Between a clevis and the eye of a small hydraulic cylinder sits a short link with two crossed pins. It lets the cylinder follow a leg that swings about another axis.

From the clevis pin, x along the link:
- Clevis: 12.4 mm gap, 6 mm pin along y, floor 15.7 mm from the pin. Two flanged bushes go between, 8 mm outside, flange 12 x 1 mm.
- Cylinder: 5 mm pin along z at x = 43.5, gripping 20 mm. The eye is 5.8 mm thick with 6 mm radius; from 9 mm off the pin the barrel is thicker than that. It may stand in line with the link or square to it.
- On two of the six links a 3 mm dowel along y at x = 7.7 locks the link to the clevis.

The cylinder pushes with up to 314 N, at worst parallel to the clevis pin. 120 a year.

Crossed pins need a tongue at one end and a fork at the other, a quarter turn apart. I mill it from 6061 from both sides, and the fork's slot from the end, 17 mm deep, which leaves its root square as drawn; a rounding cutter shapes the fork's end.

The body is 20 mm high and 12 mm thick. Around the clevis pin it's stepped down to 10.2 mm, so that with two 1 mm flanges it fills the 12.4 mm gap with 0.2 mm of play. Those flanges take the thrust along the pin. The tilt goes through the bushes' bores into the pin, whose 0.04 mm of play is used up long before the flanges' 0.2 mm. The worst push bends the link there with 314 N × 43.5 mm = 13.7 N m, at most 66 MPa across the 8 mm bush bore.

The fork has a 6 mm gap and 7 mm cheeks. Its end is rounded at 6 mm, and half the thickness is 6 mm too, so the barrel's thicker part, 9 mm off, clears it in line and square. The slot's root lies 11 mm behind the pin. The dowel hole is 2.98 mm, for a press fit, and clears the bush's flange by 0.2 mm.

The part in FreeCAD (millimetres):

```python
"""Link. The clevis pin lies along y at the origin, the cross pin along z."""

import FreeCAD as App
import Part
from FreeCAD import Vector

LEAD = 0.4  # lead-in of bores and shaft ends
PRESS = 0.02
DOWEL_D = 3
LINK_L, LINK_H, LINK_T, LINK_ROOT = 43.5, 20, 12, 11
LINK_BUSH, LINK_HUB_T, LINK_STEP_R = (6, 8, 4, 12, 1), 10.2, 10.5  # two flanged bushes take the link's tilt and side thrust
LINK_DOWEL_AT = 7.7
PINS = {"large": (10, 34, 5, 6, 8, 3), "middle": (6, 19, 3, 4, 6, 2), "small": (5, 10.5, 2, 3, 5, 1.5)}
SMALL_PIN_D = PINS["small"][0]
EYE_GAP = 6
Y = Vector(0, 1, 0)
Z = Vector(0, 0, 1)


def hole(shape, at, along, d, depth):
    """A hole at one point."""
    return shape.cut(Part.makeCylinder(d / 2, depth, at, along))


def cone(shape, at, along, d, small):
    """A 90 degree countersink or lead-in."""
    return shape.cut(Part.makeCone(d / 2, small / 2, (d - small) / 2, at, along))


def rounded(start, middle, end, run):
    """A face with one round end, its straight sides going on by run."""
    arc = Part.Arc(start, middle, end).toShape()
    sides = Part.makePolygon([end, end + run, start + run, start])
    return Part.Face(Part.Wire([arc] + sides.Edges))


# side view, round about the clevis pin
side = rounded(
    Vector(0, -LINK_T, -LINK_H / 2),
    Vector(-LINK_H / 2, -LINK_T, 0),
    Vector(0, -LINK_T, LINK_H / 2),
    Vector(2 * LINK_L, 0, 0),
).extrude(Y * (2 * LINK_T))

# top view, round about the cross pin
top = rounded(
    Vector(LINK_L, -LINK_T / 2, -LINK_H),
    Vector(LINK_L + LINK_T / 2, 0, -LINK_H),
    Vector(LINK_L, LINK_T / 2, -LINK_H),
    Vector(-2 * LINK_L, 0, 0),
).extrude(Z * (2 * LINK_H))

link = side.common(top)
link = link.cut(Part.makeBox(2 * LINK_H, 2 * LINK_T, EYE_GAP, Vector(LINK_L - LINK_ROOT, -LINK_T, -EYE_GAP / 2)))

link = hole(link, Vector(0, LINK_T / 2, 0), -Y, LINK_BUSH[1], LINK_T)
for way in (Y, -Y):
    link = hole(link, way * (LINK_HUB_T / 2), way, 2 * LINK_STEP_R, LINK_T)
    link = cone(link, way * (LINK_HUB_T / 2), -way, LINK_BUSH[1] + 4 * LEAD, LINK_BUSH[1])
link = hole(link, Vector(LINK_DOWEL_AT, LINK_T / 2, 0), -Y, DOWEL_D - PRESS, LINK_T)
link = hole(link, Vector(LINK_L, 0, LINK_H / 2), -Z, SMALL_PIN_D, LINK_H)

result = link
Part.show(result)
```
